- Small door low on the side of a robot's base. It carries the circuit board whose cells keep the position counters alive, so that cells are changed without opening the cable panel.
- Opening in the cast wall: 96 x 66 mm, corners R6; its centre is the datum.
- Round it, a flat seat of 128 x 98 mm with four M5 threads at ±57 and ±42 mm.
- A foam seal lies between, with steel spacers that hold a 4 mm gap at each screw.
- Board: 90 x 60 mm, corners R3, with four M3 fixings at ±40 and ±25 mm. It must stand 10 mm off the outer face, on the inside, and pass through the opening with the door.
- IP54; fork trucks and boots come near.
- 300 a year.

The door has to stay flat between four screws while it squeezes a foam seal, and take a kick. A plain 4 mm S235 plate does both, laser-cut and powder-coated.

It covers the whole seat, 128 x 98 with R6 corners, so the seal is covered right to its edge. Four 5.5 mm holes take the M5 screws.

The board hangs on the door itself: whoever opens it has the cells in hand, on a slack lead. Four 4.2 mm holes at ±40 and ±25 mm take self-clinching standoffs, pressed in, so there is no welding to distort or mark the plate. They are drilled rather than lasered, because a clinched fit needs a true, clean hole. On these centres the board keeps 3 mm to the opening all round as it goes in.

Because of the standoffs the plate is S235, ordered with at most 150 HB. Steel ones clinch only in plate up to about 150 HB, and S355, at 470 to 630 MPa, runs from about 140 to 185 HB: in a hard batch they would not seat, and could turn or pull out. S235 is just as stiff, and still takes the kick: 1 kN in the middle of the 114 mm between screws gives 1000 x 114 / 4 = 28,500 N mm, which on a section of 98 x 4² / 6 = 261 mm³ is 109 MPa, less than half its yield.

CAD program (CadQuery, mm):

```python
"""Battery hatch."""

import cadquery as cq

CLEARANCE = {3: 3.4, 4: 4.5, 5: 5.5, 6: 6.6, 8: 9, 10: 11, 12: 13.5, 16: 17.5}      # ISO 273
SHEET = 4                           # covers, brackets and panels; bent to an inside radius of the same
PANEL_CORNER = 6
HATCH = (128, 98)

HATCH_SCREWS = (HATCH[0] - 14, HATCH[1] - 14)
BOARD_HOLES = (80, 50)
STANDOFF_HOLE = 4.2                 # steel standoffs clinch in it: the plate is S235 of at most 150 HB

hatch = (
    cq.Workplane("XY")
    .rect(*HATCH)
    .extrude(SHEET)
    .edges("|Z")
    .fillet(PANEL_CORNER)
)

hatch = (
    hatch.cut(
        cq.Workplane("XY")
        .rarray(*HATCH_SCREWS, 2, 2)
        .circle(CLEARANCE[5] / 2)
        .extrude(SHEET)
    )
    .cut(
        cq.Workplane("XY")
        .rarray(*BOARD_HOLES, 2, 2)
        .circle(STANDOFF_HOLE / 2)
        .extrude(SHEET)
    )
)

result = hatch
```
